A landing skid is screwed to a 2 mm plywood rib from the inside, and once the aircraft is closed nobody can reach the rib's far side, so this part must keep an M3 thread there. Taking the screw's axis as datum, the rib has a 3.4 mm hole, and a window in it begins 9 mm above the axis; the M3 × 10 screw passes 3 mm of skid and the 2 mm rib, which leaves 5 mm for the thread. A hard landing can bring 113 N along the face of the rib, and with four in each of 150 aircraft the yearly need is 600.

Plywood of 2 mm holds no thread, and a loose nut would be lost inside the shell. A small block bonded to the rib solves both, and the skid then comes off with a key alone.

The block is 20 × 14 mm, with corners rounded by 3 mm. Its upper edge stays 2 mm below the rib's window. The glued face is about 260 mm², so even if one block took all 113 N, the glue would see 0.43 MPa.

A 4 mm hole takes an M3 insert, 5 mm long, which the screw fills. The block is 6.5 mm thick, so the insert is fully buried, and 5 mm of plastic surrounds it at the narrowest place. I print it solid in ASA, flat on the bed. It needs no support.

The model, in build123d:

```python
"""Skid anchor."""

from build123d import *

def rounded_outline(corners):
    """A flat face from corners (x, y) or (x, y, radius)."""
    with BuildSketch() as outline:
        Polygon(*[c[:2] for c in corners], align=None)
        for x, y, radius in (c for c in corners if len(c) > 2):
            fillet(outline.vertices().sort_by_distance((x, y, 0))[0], radius)
    face = outline.face()
    return face if face.normal_at().Z > 0 else -face


def rounded_box(x, y, long, wide, radius):
    return rounded_outline([(x + a * long / 2, y + b * wide / 2, radius) for a, b in ((-1, -1), (1, -1), (1, 1), (-1, 1))])


PLY = 2


def plate(outline, *holes, thick=PLY):
    with BuildPart() as part:
        with BuildSketch():
            add(outline)
            add(list(holes), mode=Mode.SUBTRACT)
        extrude(amount=thick)
    return part.part


def disc(x, y, d):
    return Pos(x, y) * Face(Wire.make_circle(d / 2))


ANCHOR, ANCHOR_INSERT = (20, 14, 6.5), (4, 5)  # bonded behind the side rib, so that a skid comes off with a key alone

result = plate(rounded_box(0, 0, *ANCHOR[:2], 3), disc(0, 0, ANCHOR_INSERT[0]), thick=ANCHOR[2])
```
